A small air-pressure sensor lets a toy quadcopter hold its height, but gusts from the propellers and daylight both upset its reading. Something must cover it and still let the pressure through. The sensor stands about 1 mm high on a circuit board, and 3.0 mm above the board's surface ends a plastic tube, 4.8 mm outside and 2.9 mm inside, that belongs to the removable cover. No glue may come near the sensor's vent. One is fitted to each of 200,000 craft a year.

Open-cell foam does both jobs: air seeps through slowly, while gusts and light are held back. The piece is 5 × 5 mm, just wider than the 4.8 mm tube that carries it, and 3 mm thick to fill the gap from tube to board. Over the sensor it is squeezed by about a third, so it stays pressed on without pushing hard.

The sheet has adhesive on its top face only. The foam sticks to the tube and lifts away with the cover, and its bare underside meets the sensor. The sides are left open for the air.

A flat outline with 1 mm corners is cut from sheet by a simple die.

The model, in build123d:

```python
"""Barometer foam. Open-cell foam, stuck by its top face to the upper shell's tube. The barometer squeezes its bare underside by a third, and air passes in at its sides."""

from build123d import *

FOAM = (5, 5, 3)
FOAM_CORNER = 1
size = FOAM

with BuildPart() as pad:
    with BuildSketch():
        RectangleRounded(*size[:2], FOAM_CORNER)
    extrude(amount=size[2])

result = pad.part
```
